The lever of a hand pump needs a fulcrum that can swing a little, so that the plunger stays straight in its bore. This link is that fulcrum. Its lower pivot is the datum: a 7.9 mm pin through a lug on the jack's base, 6 mm thick and rounded to 7.5 mm radius. The upper pivot, the same size, is 60 mm above, between lever cheeks 16 mm apart.

Pumping pulls the link with up to 6.3 kN. It must also stop the lever at 30° above level, when the link itself leans 2° forward; there the lever's tube, 26.9 mm in diameter, has its square end 4 mm ahead of the upper pivot and its axis 22 mm above it. The pump's boss on the base leaves 10 mm in front of the lower pivot, and the reservoir 14 mm behind. Plan for 3,000 a year.

The outline has a stop and two pivots in one plane, so I laser-cut it from S355 plate and drill both 8 mm holes afterwards. The finished link is 15 mm thick, which leaves 0.5 mm to each lever cheek.

A disc cutter opens an 8 mm slot at the bottom to straddle the 6 mm lug, 9 mm above the pivot so that the lug's round end clears. This leaves two prongs of 3.5 mm. Beside the pin hole they hold 70 mm² and bear 90 MPa on average. But only 3 mm of their width lies in front of the hole, against 7 mm behind, so the pull runs 3.6 mm off the section's centre and bends them too: the front edge bears about 180 MPa, half of the steel's 355 MPa yield. Below the hole, 3.5 mm of steel resists tearing out at about 130 MPa in shear.

The body reaches 7 mm forward and 11 mm back of the pivots, within the room on both sides. At the top it carries on as a horn, 13 mm above the upper pivot. The horn's front slopes at 32°, the lever's 30° plus the link's lean, so the tube's end meets it flat.

The model, in CadQuery:

```python
"""Pump link. It stands on its lower pivot, where its fork straddles the lug of the base."""

from math import atan2, cos, degrees, hypot, radians, sin, tan
import cadquery as cq

PUMP_R = 84
PUMP_ANGLE = -60
PUMP_Y = PUMP_R * sin(radians(PUMP_ANGLE))
PIVOT_HOLE, LEVER_ARM, LEVER_TILT, LEVER_Z = 8, 24, 30, 107
LEVER_Y = PUMP_Y + LEVER_ARM * cos(radians(LEVER_TILT))
LUG_Y, LUG_Z, LUG_R, LUG_T = PUMP_Y + 23, 47, 7.5, 6
LINK_L = hypot(LEVER_Y - LUG_Y, LEVER_Z - LUG_Z)
LINK_LEAN = degrees(atan2(LUG_Y - LEVER_Y, LEVER_Z - LUG_Z))
LINK_W, LINK_R, LINK_FRONT, LINK_BACK, LINK_HORN = 15, 6, 7, 11, 13
FORK_GAP, FORK_TOP = LUG_T + 2, LUG_R + 1.5
SOCKET_START = 4


def link_side():
    """The link seen from the side, about its lower pivot. Its horn stops the socket at the top of the stroke."""
    tilt = radians(LEVER_TILT + LINK_LEAN)
    horn = [(h * tan(tilt) - SOCKET_START / cos(tilt), LINK_L + h) for h in (LINK_HORN, LINK_FRONT)]
    return (
        cq.Workplane("YZ")
        .polyline([
            (-LINK_FRONT, -LUG_R),
            (LINK_BACK, -LUG_R),
            (LINK_BACK, LINK_L + LINK_HORN),
            *horn,
            (-LINK_FRONT, LINK_L + LINK_FRONT),
        ])
        .close()
    )


pivots = (
    cq.Workplane("YZ")
    .pushPoints([(0, 0), (0, LINK_L)])
    .circle(PIVOT_HOLE / 2)
    .extrude(LINK_W, both=True)
)

link = (
    link_side()
    .extrude(LINK_W / 2, both=True)
    .edges("|X").edges("<Y or <Z").fillet(LINK_R)
    .cut(cq.Workplane("XY").box(FORK_GAP, 2 * LINK_BACK, 2 * FORK_TOP))
    .cut(pivots)
)

result = link
```
